- Job: the outer of two parallel plates on a rigid axle's tube. Between them they hold a damper's eye and a block for an anti-roll link.
- Datum: the axle's axis; y to the rear, z up.
- Axle tube: steel, 60 mm outside, passes through.
- Damper: M12 bolt at y = -70, z = -22; its eye is 30 mm wide and fills the gap between the plates.
- Link block: steel, 30 mm cube, y = 12 to 42, z = 60 to 90, between the plates. The link's stud enters it from the rear.
- The inner plate also holds a ball joint. Its M12 nut, at y = -5, z = -90, faces this plate and must be tightened from outside with a socket 30 mm across.
- Load on this plate: 3.75 kN up or down at the damper bolt, in a 3 g bump.
- Open to spray and stones.
- Needed: 1,000 a year.

Everything here is welded to a steel tube, so the plate is S355, 8 mm thick, cut by laser.

A 60.3 mm hole slides over the tube and is welded round. From it one arm runs forward to the damper's 12.5 mm hole, and another rises to the block and covers its whole side, up to y = 42 and z = 90.

The ball joint's nut sets the lower edge. With the socket's top at z = -75, the plate ends at -52 and leaves 23 mm for it.

The damper arm is about 55 mm deep where it leaves the tube, at y = -42. The load stands 28 mm further out: 3,750 x 28 = 105 N m over 8 x 55² / 6 = 4,030 mm³ gives 26 MPa. The narrowest metal round the tube is 9.5 mm, at the upper front edge. Corners are rounded to 3 mm, and the cut edges are tumbled so that the coat holds.

The model, in FreeCAD:

```python
"""Outer axle plate. Short, so that a socket reaches the nut of the inner plate's ball joint."""

import FreeCAD as App
import Part
from FreeCAD import Vector

X = Vector(1, 0, 0)
REAR = 1
AXLE_Y = 865
TYRE_R = 284
TUBE = (40, 40, 3)
PLATE_T = 8
DECK_Z = 690
RAIL_TOP = DECK_Z - TUBE[1]
REAR_DAMPER_Y = 795
DAMPER_LENGTH = 350
TAB_DROP = 38
REAR_DAMPER_X, REAR_EYE_Z = 286, RAIL_TOP - TAB_DROP - DAMPER_LENGTH
DROP_STUD = (20, 18)
LINK_BLOCK = 30
DROP_FEET = {REAR: (REAR_DAMPER_X, AXLE_Y + 62, TYRE_R + 75)}
AXLE_TUBE = (60, 4)
CLEARANCE = {3: 3.4, 4: 4.5, 4.2: 4.5, 4.8: 5.5, 5: 5.5, 6: 6.6, 8: 9, 10: 11, 12: 12.5}


def eye_plate(shape, eyes):
    """A bracket with holes for M12 bolts."""
    points = [Vector(0, y, z) for y, z in shape]
    plate = Part.Face(Part.makePolygon(points + points[:1])).extrude(X * PLATE_T)
    corners = [e for e in plate.Edges if e.BoundBox.XLength > PLATE_T / 2]
    plate = plate.makeFillet(3, corners)
    for y, z in eyes:
        plate = plate.cut(Part.makeCylinder(CLEARANCE[12] / 2, PLATE_T, Vector(0, y, z), X))
    return plate


lower_edge = -52

back, top = DROP_FEET[REAR][1] - DROP_STUD[0] - AXLE_Y, DROP_FEET[REAR][2] + LINK_BLOCK / 2 - TYRE_R
shape = [(-94, 6), (-94, -40), (-24, lower_edge), (16, lower_edge), (back, -20), (back, top), (back - LINK_BLOCK, top), (-22, 42), (-42, 6)]
plate = eye_plate(shape, [(REAR_DAMPER_Y - AXLE_Y, REAR_EYE_Z - TYRE_R)])
plate = plate.cut(Part.makeCylinder((AXLE_TUBE[0] + 0.3) / 2, PLATE_T, Vector(0, 0, 0), X))

result = plate
Part.show(result)
```
